A robot's forearm rolls about its own length on this hollow part, which joins it to a gear in the elbow.

Datum: the forearm's rear face; distances run backward.
- Forearm: 84 mm bore, 19 mm deep, and eight M5 threads on 98 mm diameter. The screws come from behind, each on a 1 mm bonded seal, since their heads stand in oil.
- Two angular-contact bearings, 80 × 110 × 16, at 12 to 28 and 31 to 47.
- Oil seal, 110 mm bore, running at 2 to 9.
- Gear: fits over the part's rear end, at 50, by an 80 mm pilot 2.5 mm deep. It has eight M4 screws on 72 mm diameter and a 5 mm dowel on 71 mm, and clamps the bearings through a shim, nominally 0.5 mm thick.
- Inside turns a 60 mm tube. Its bearing, 78 mm outside and 10 wide, lies from 7 in front to 3 behind, then a 3 mm wave washer. Its seal, 70 mm outside, lies at 8 to 15.
- Tilt 680 N m, torque 160 N m.
- 100 a year.

Nearly every diameter has a ring running on it, so this is a turned part, 57 mm long, from hollow C45 bar. Bearing and seal lands are ground.

The rear barrel is 80 mm outside and 62 mm inside, which clears the tube by 1 mm all round. The 9 mm wall has room for the M4 threads. At its thinnest, 80 over 70 mm, tilt gives 680 N m / 20,800 mm³ = 33 MPa, so plain C45 is strong enough.

In front is a flange 110 mm across and 11 mm thick. Its rim is the oil seal's running surface, and its back has 6 mm deep counterbores so that the M5 heads lie inside it. Plain C45 is too soft for the seal's lip, which would wear a groove and leak, so the rim must be induction-hardened to at least 45 HRC before it is ground. The counterbores leave only 1.25 mm of wall under it, so they are cut after hardening, and the finished hard layer is about 0.8 mm deep. A step 87 mm across meets only the bearing's inner ring. A spigot, 7 mm long and 0.04 mm under the forearm's bore, centres the joint.

Inside, the bore steps up toward the front, 62, 70, 72 and 78 mm, so seal, washer and bearing all go in from that end.

The part in CadQuery (millimetres):

```python
"""Spindle. Its axis is z, which runs forward; the forearm's rear face, the brief's datum, lies at z = 230."""

import math
import cadquery as cq

PITCH = {3: 0.5, 4: 0.7, 5: 0.8, 6: 1, 8: 1.25, 10: 1.5, 12: 1.75, 16: 2}
CLEARANCE = {3: 3.4, 4: 4.5, 5: 5.5, 6: 6.6, 8: 9, 10: 11, 12: 13.5, 16: 18}
COUNTERBORE = {3: 6.5, 4: 8, 5: 9.5, 6: 11, 8: 15, 10: 17.5, 12: 20, 16: 34}
LEAD_IN = 0.5
SLIP = 0.04


def polar(radius, angles):
    return [(radius * math.cos(math.radians(a)), radius * math.sin(math.radians(a))) for a in angles]


def circle_of(radius, count, first=0):
    return polar(radius, [first + 360 * i / count for i in range(count)])


def stepped(start, outside, inside=()):
    """Half section (r, z) of a turned piece from rows of (diameter, level where it ends); outer corners get a lead-in."""
    def flank(rows):
        return [p for (d, z1), z0 in zip(rows, [start, *(z for _, z in rows)]) for p in ((d / 2, z0), (d / 2, z1))]

    corners, section = flank(outside) + flank(inside or [(0, outside[-1][1])])[::-1], []
    for a, b, c in zip(corners[-1:] + corners, corners, corners[1:] + corners[:1]):
        convex = (b[0] - a[0]) * (c[1] - b[1]) > (b[1] - a[1]) * (c[0] - b[0])
        size = min(LEAD_IN, math.dist(a, b) * 0.4, math.dist(b, c) * 0.4)
        section += [tuple(q + (p - q) * size / math.dist(n, b) for p, q in zip(n, b)) for n in (a, c)] if convex and b[0] and size > 0.1 else [b]
    return section


def drill(level, points, d, depth):
    """Round tools that run forward from a level."""
    return cq.Workplane("XY", origin=(0, 0, level)).pushPoints(points).circle(d / 2).extrude(depth)


SPINDLE_BEARING = dict(bore=80, outer=110, width=16)
J5_TUBE_BEARING = dict(bore=60, outer=78, width=10)
J4_SEAL = dict(bore=110, outer=125, width=7)
J5_TUBE_SEAL = dict(bore=60, outer=70, width=7)
J5_WAVE_WASHER = dict(bore=71, outer=77.6, width=3)
LID_FACE = 183
FOREARM_BACK, SPINDLE_BORE, SPINDLE_SPIGOT = 230, 62, 84
J4_GEAR_BOLTS = dict(size=4, length=16, level=LID_FACE - 3, grip=7.5, points=circle_of(36, 8))
J4_GEAR_DOWEL = dict(d=5, length=10, level=J4_GEAR_BOLTS["level"], points=polar(35.5, [22.5]))
SPINDLE_BOLTS = dict(size=5, level=FOREARM_BACK, grip=5, sink=6, points=circle_of(49, 8, 22.5))  # their heads stand in the oil

SPINDLE_SHOULDER = LID_FACE + 2 * SPINDLE_BEARING["width"] + 3
SPINDLE_SEAL_AT, J5_WAVE_SEAT = FOREARM_BACK - 8 - J5_TUBE_SEAL["width"], FOREARM_BACK - 6
SPINDLE_END = J5_WAVE_SEAT + J5_WAVE_WASHER["width"] + J5_TUBE_BEARING["width"]
SPINDLE = stepped(LID_FACE - 3, [(SPINDLE_BEARING["bore"], SPINDLE_SHOULDER), (87, SPINDLE_SHOULDER + 1), (J4_SEAL["bore"], FOREARM_BACK), (SPINDLE_SPIGOT - SLIP, SPINDLE_END)],
                  [(SPINDLE_BORE, SPINDLE_SEAL_AT), (J5_TUBE_SEAL["outer"], FOREARM_BACK - 8), (72, J5_WAVE_SEAT), (J5_TUBE_BEARING["outer"], SPINDLE_END)])

spindle = cq.Workplane("XZ").polyline(SPINDLE).close().revolve(360, (0, 0), (0, 1))

# Tapped holes for the gear's bolts, each with its core drilled two pitches deeper
level, points, size = J4_GEAR_BOLTS["level"], J4_GEAR_BOLTS["points"], J4_GEAR_BOLTS["size"]
pitch = PITCH[size]
thread = J4_GEAR_BOLTS["length"] - J4_GEAR_BOLTS["grip"] + 2 * pitch
spindle = (
    spindle
    .cut(drill(level, points, size, thread))
    .cut(drill(level, points, size - pitch, thread + 2 * pitch))
)

# Counterbored holes through the flange, their heads at the rear
points, size = SPINDLE_BOLTS["points"], SPINDLE_BOLTS["size"]
grip, sink = SPINDLE_BOLTS["grip"], SPINDLE_BOLTS["sink"]
seat = SPINDLE_BOLTS["level"] - grip
spindle = (
    spindle
    .cut(drill(seat - sink, points, COUNTERBORE[size], sink))
    .cut(drill(seat, points, CLEARANCE[size], grip))
)

# Dowel hole for the gear
spindle = spindle.cut(drill(J4_GEAR_DOWEL["level"], J4_GEAR_DOWEL["points"], J4_GEAR_DOWEL["d"], J4_GEAR_DOWEL["length"] / 2 + 1))

result = spindle
```
